On one side of a robot's wrist, a hollow journal carries a thin ball bearing. The bearing's inner ring is pressed on against a collar. This part keeps the ring from creeping back off the collar.

Measured along the journal from the face of the wrist head:

- The journal is 80.02 mm in diameter and starts at the face.
- The inner ring starts at 4.2 mm. Its side face reaches from 80 to about 87 mm in diameter.
- The outer ring, which stands still, starts at about 93 mm in diameter.
- The bearing is sealed on both sides. The seals fill the space between the two rings and stand still with the outer one.
- The part turns with the head, up to 130° each way.
- It carries only a light side load, and must not clamp the ring when the head is screwed up.
- It goes on after the bearing, from the open end.

500 a year, indoors.

The gap between head and inner ring is 4.2 mm, and it must be filled without being wedged. A plain ring 4 mm thick leaves 0.2 mm of play: the bearing can creep no further than that, and the head's screws never press on it.

The bore is 80.4 mm, so the ring slips over the 80.02 mm journal by hand. The outside is 85 mm. An outside of 89 mm would cover the whole side face of the inner ring and still leave about 2 mm radially to the outer ring, which does not turn. But it would also reach 1 mm over the bearing's seal, which does not turn either, and could rub it. At 85 mm the ring still bears on 2.3 mm of the inner ring's side face, and stops 1 mm short of the seal.

No face needs machining, but the sheet must be gauged first, since 4 mm sheet can run 0.2 mm over. The ring is laser cut from 4 mm mild steel sheet and zinc plated.

CAD program (CadQuery, mm):

```python
"""Trunnion spacer."""

import cadquery as cq

J5_SPACER = (80.4, 85, 4)  # the outside stops short of the bearing's seal, which stands still

bore, outside, t = J5_SPACER
spacer = cq.Workplane("XY").circle(outside / 2).circle(bore / 2).extrude(t)

result = spacer
```
